Inside our chiller, a coolant tank stands on a raised table. The table's outer side hangs on the cabinet frame; two posts hold up its inner side. We need 80 posts a year.

Heights are from the top of the steel deck on which the posts stand. The table's rails are 32 mm wide steel tube, with their undersides at 943 mm. Both posts are centred 50 mm left of the cabinet's middle. Beside the rear one, at 627 mm, a pipe fitting comes to 22.5 mm left of the middle.

The rear post also carries the bracket of a 0.6 kg valve on its right face, centred at 424 mm, and both have cables tied to them.

The filled tank weighs about 110 kg. If it stands askew, it could rest on one post alone, with 1.1 kN. Spilt coolant can stand round the foot.

Strength hardly matters here: 1100 N on 335 mm² is 3 MPa, and Euler's buckling load is π² × 210 000 × 46 300 / 943² = 108 kN. The neighbours choose the section. A 32 mm square tube with a 3 mm wall matches the rail above it and gives the valve's bracket a flat face to be welded to. It also stays 11.5 mm clear of the pipe fitting.

It is mild steel, sawn square to 943 mm, and is welded to the deck and under the rail. The welds shut both ends, which also keeps spilt coolant out of the bore. Gas trapped inside would then blow through the last weld as it heats, so one wall has a 4 mm vent at mid-height, far above any spill.

The tube is drilled in a jig and powder coated with the frame.

CAD program (CadQuery, mm):

```python
"""Shelf post."""

import cadquery as cq

TUBE, TUBE_R = 32, 4
TUBE_WALL, WELD_VENT = 3, 4
BASE_Z = 128
HALF = TUBE / 2
DECK_Z = BASE_Z + TUBE
DECK_T = 5
FLOOR = DECK_Z + DECK_T
SHELF_Z = 1124

length = SHELF_Z - HALF - FLOOR

bore = (
    cq.Workplane("XY")
    .rect(TUBE - 2 * TUBE_WALL, TUBE - 2 * TUBE_WALL)
    .extrude(length)
    .edges("|Z")
    .fillet(TUBE_R - TUBE_WALL)
)

# Lets hot gas out while the ends are welded shut
vent = (
    cq.Workplane("XZ", origin=(0, -HALF, length / 2))
    .circle(WELD_VENT / 2)
    .extrude(-(TUBE_WALL + 2))
)

tube = (
    cq.Workplane("XY")
    .rect(TUBE, TUBE)
    .extrude(length)
    .edges("|Z")
    .fillet(TUBE_R)
    .cut(bore)
    .cut(vent)
)

result = tube
```
